Background: a fan motor's steel core has four teeth, wound with enamelled wire. One of these pieces lies on each end of the core; both are the same. Datum: the core's end face, z = 0 outwards; mm.

- Core: 4.0 thick, hub Ø12.6, teeth 3.2 wide, tooth ends from r 12.6 to 14.3.
- Coils: r 6.8 to 11.2, 1.8 thick. No wire may touch steel.
- A tube of up to Ø10.2 passes through the middle.
- A magnet turns at r 14.84.
- Lower end: a circuit board lies at z 3.6 and must be held at that distance. Three pins, Ø1.0, stand at r 12.6 on three teeth, insulated from the core, and are soldered.
- Upper end: the rotor's ceiling is at z 5.4.
- 200,000 a year.

Nylon is tough enough for pressed pins and stands brief soldering. The piece is moulded, parted at the top of its cheek.

The cheek, 0.8 mm thick, covers the hub and teeth. Liners 0.7 mm thick reach 1.9 mm down both sides of each tooth, so the two pieces almost meet in the middle of the core. At the coil's outer end a guard rises 2.8 mm, 0.2 mm more than the wire, and keeps it off the magnet.

A central sleeve with a 10.3 mm hole clears the tube and stands 3.6 mm high, which spaces the board.

Each tooth carries a pin socket of 0.96 mm bore. It is 2 mm deep and blind, so 0.8 mm of nylon separates pin and steel. The press stretches the nylon by 4%; the soldered joint helps to hold the pin. Four sockets keep the piece symmetrical, though only three are used.

The model, in CadQuery:

```python
"""Insulator. Its cheek lies on the stack at z = 0; liners reach down the sides of the teeth."""

import cadquery as cq

POLES = 4
BOARD_HOLE = 10.3
BOARD_Z = 4.4
BOARD_T = 1
STACK_Z = 9
PLATES = 8
PLATE_T = 0.5
YOKE_D = 12.6
TOOTH_W = 3.2
LINER_T = 0.7
CHEEK_T = 0.8
COIL_R = (6.8, 11.2)
COIL_T = 1.8
PIN_D = 1
PIN_R = 12.6
PIN_BOSS_D, PIN_GRIP, PIN_PRESS = 2.6, 2, 0.04
STACK_H = PLATES * PLATE_T
COIL_W = TOOTH_W + 2 * (LINER_T + 0.05)
GUARD_H = CHEEK_T + COIL_T + 0.2

# two opposite arms of the cheek, with their liners
liners = (
    cq.Workplane("XY")
    .rarray(sum(COIL_R), COIL_W - LINER_T, 2, 2)
    .rect(COIL_R[1] - COIL_R[0], LINER_T)
    .extrude(-(STACK_H / 2 - 0.1))
)
arms = (
    cq.Workplane("XY")
    .rect(2 * (COIL_R[1] + 1), COIL_W)
    .extrude(CHEEK_T)
    .union(liners)
)

# guards keep the coils off the magnet
guards = (
    cq.Workplane("XY")
    .polarArray(COIL_R[1] + 0.6, 0, 360, POLES)
    .rect(0.8, COIL_W + 2 * COIL_T)
    .extrude(GUARD_H)
)

# blind sockets keep the terminal pins off the stack
bosses = (
    cq.Workplane("XY")
    .polarArray(PIN_R, 0, 360, POLES)
    .circle(PIN_BOSS_D / 2)
    .extrude(GUARD_H)
)
sockets = (
    cq.Workplane("XY", origin=(0, 0, GUARD_H))
    .polarArray(PIN_R, 0, 360, POLES)
    .circle((PIN_D - PIN_PRESS) / 2)
    .extrude(-PIN_GRIP)
)

insulator = (
    cq.Workplane("XY")
    .circle(YOKE_D / 2)
    .extrude(STACK_Z - BOARD_Z - BOARD_T)
    .union(arms)
    .union(arms.rotate((0, 0, 0), (0, 0, 1), 360 / POLES))
    .union(guards)
    .union(bosses)
    .cut(sockets)
    .faces(">Z")
    .workplane(origin=(0, 0, 0))
    .hole(BOARD_HOLE)
)

result = insulator
```
